- Two flat plastic plates clamp the outer ring of a large ball bearing in the turning base of a robot hand. Four of these parts stand between the plates, round the ring.
- The ring is 85 mm across and 10 mm high.
- Four M3 screws pass through 3.4 mm holes in the plates, parallel to the bearing's axis, on a radius of 45.05 mm. Each goes through one of these parts, into a post that is itself screwed down through a 3.4 mm hole in the foot plate.
- The bearing's inner ring sits on a hub, which the servo's shaft centres to about 0.04 mm. The servo stands on the foot plate.
- The parts must centre the ring to about 0.05 mm. They must also stop the screws from bending the plates, yet leave the ring firmly pinched.
- Screw load: about 500 N each.
- Dry, indoors.
- 800 a year.

The part is a spacer and a locating pin in one, so it is a plain tube turned from aluminium bar.

Its outside diameter is 5 mm. On the 45.05 mm radius its inner side stands at 42.55 mm, which is 0.05 mm from the ring's 42.5 mm. The bore is 3.1 mm, so the tube can wander 0.05 mm on its M3 screw.

The tubes alone don't centre the ring to 0.05 mm. The screws and their posts can shift 0.2 mm in the 3.4 mm holes, so the ring can go 0.05 + 0.05 + 0.2 = 0.3 mm towards one tube, and between two, which stand 90° apart, 0.3 / cos 45° = 0.42 mm off centre. So it is centred at assembly: leave the four screws and their posts slack, let the servo's shaft centre the ring through the hub, then tighten them. The pinch holds it there, about 0.05 mm off centre at most: 0.04 mm from the hub and 0.01 mm from the bearing's own play.

The length is 9.95 mm, 0.05 mm less than the ring. The plates touch the ring first and pinch it; then the screws come up solid on the tubes. A longer tube would leave the ring loose, and a much shorter one would let the screws bend the plates.

A fixed 9.95 mm won't do for every bearing, though. A normal-class ring of this size may be up to 0.15 mm under its 10 mm, and in a 9.85 mm ring's place the tubes would leave 0.1 mm of slack. So the tubes are turned to 9.95 mm, which suits the highest ring, and faced at assembly. Measure the outer ring first, and face its four tubes to one length, 0.05 mm less than that. This takes off 0.15 mm at most.

At 500 N the wall sees 500 / 12.1 = 41 MPa, far below what 6061-T6 bears. A plastic tube would creep, and let the screws slacken and the plates bend.

Both ends are square, without a chamfer. Round the plate's 3.4 mm hole, one of 0.3 mm would cut the bearing face from 10.6 to 6.1 mm², and so raise the pressure on the plate from 47 to 82 MPa. Cast acrylic yields at about 110 MPa and creeps well below that. Only deburr both ends, and tighten the screws again after a day.

The model, in CadQuery, with the length as turned, before the tube is faced to its ring:

```python
"""Tier tube, drawn on its own axis and standing on z = 0; the bearing's axis is parallel to it, 45.05 mm away."""

import cadquery as cq

M3_CLOSE = 3.1
RING_H = 10  # at most; the tubes are faced to suit the ring as measured
RING_PINCH = 0.05  # by which the tube is shorter than the bearing's outer ring
TUBE_D = 5
TUBE_L = RING_H - RING_PINCH

# the ends bear on acrylic, so they are only deburred
result = cq.Workplane("XY").circle(TUBE_D / 2).circle(M3_CLOSE / 2).extrude(TUBE_L)
```
